Insulate a live heating stack from the bare aluminium tube pressed round it. The supply is 240 V and there is no earth, so this layer has to count as reinforced insulation, while the heat goes straight through it.

The stack is 15.1 × 2.7 with 0.3 corner radii and reaches 180 °C. The tube is 90 long, and the live electrodes stop 9 inside its upper end. Silicone will be poured into both ends. Two leads leave the lower end in a common sleeve, 4.2 × 2.5, on the centreline; the surrounding metal body ends 10.5 below the tube. We want at least 8 mm over surfaces to any metal. Quantity: 40,000 a year.

Thin and hot rules out most plastics, so this is polyimide film, wound straight onto the stack. Four turns of 0.05 mm make a 0.2 mm wall: a pinhole in one turn is covered by three others, and the heat still has little to cross.

The film stands 3 mm out of the tube at each end and forms the mould for the silicone. At the top that puts 9 + 3 = 12 mm of silicone above the electrodes, against the 8 mm asked.

At the bottom it doesn't stop there. It narrows from the flat stack to the sleeve, meets it at the mouth of the metal body, and runs 2.5 mm further. The leads are therefore shielded all the way out of the metal.

The model, in build123d:

```python
"""Insulating wrap. The film stands out of the tube at both ends, and below is gathered round the sleeve."""

from build123d import *

HEIGHT = 155
BOX_H = 44
PROFILE_L = HEIGHT - BOX_H
PTC_W = 15
PTC_L = 24
PTC_T = 2.1
PTC_COUNT = 3
ELECTRODE_T = 0.3
WRAP_T, WRAP_OUT, SEAL_L = 0.2, 3, 9  # film and seals run WRAP_OUT past the tube's ends
TAIL_OUT, TAIL_T = 2.5, 0.5
STACK_L, STACK_W, STACK_T = PTC_COUNT * PTC_L, PTC_W + 0.1, PTC_T + 2 * ELECTRODE_T
CORE_L = STACK_L + 2 * SEAL_L
CORE_FOOT = BOX_H + (PROFILE_L - CORE_L) / 2
SLEEVE_W = 4.2
SLEEVE_T = 2.5
CUT = Mode.SUBTRACT


def stack_outline(grown=0):
    """The section of plates and electrodes, with a layer round it."""
    with BuildSketch() as outline:
        RectangleRounded(STACK_W + 2 * grown, STACK_T + 2 * grown, ELECTRODE_T + grown)
    return outline.face()


mouth = BOX_H - CORE_FOOT
with BuildPart() as wrap:
    for layer, pleats, mode in ((WRAP_T, TAIL_T, Mode.ADD), (0, 0, CUT)):
        flat = Pos(0, 0, -WRAP_OUT) * stack_outline(layer)
        with BuildSketch(mode=Mode.PRIVATE) as gathered:
            RectangleRounded(SLEEVE_W + 2 * pleats, SLEEVE_T + 2 * pleats, SLEEVE_T / 2 - 0.05 + pleats)
        neck = Pos(0, 0, mouth) * gathered.face()
        extrude(flat, CORE_L + 2 * WRAP_OUT, mode=mode)
        loft([flat, neck], mode=mode)
        extrude(neck, -TAIL_OUT, mode=mode)

result = wrap.part
```
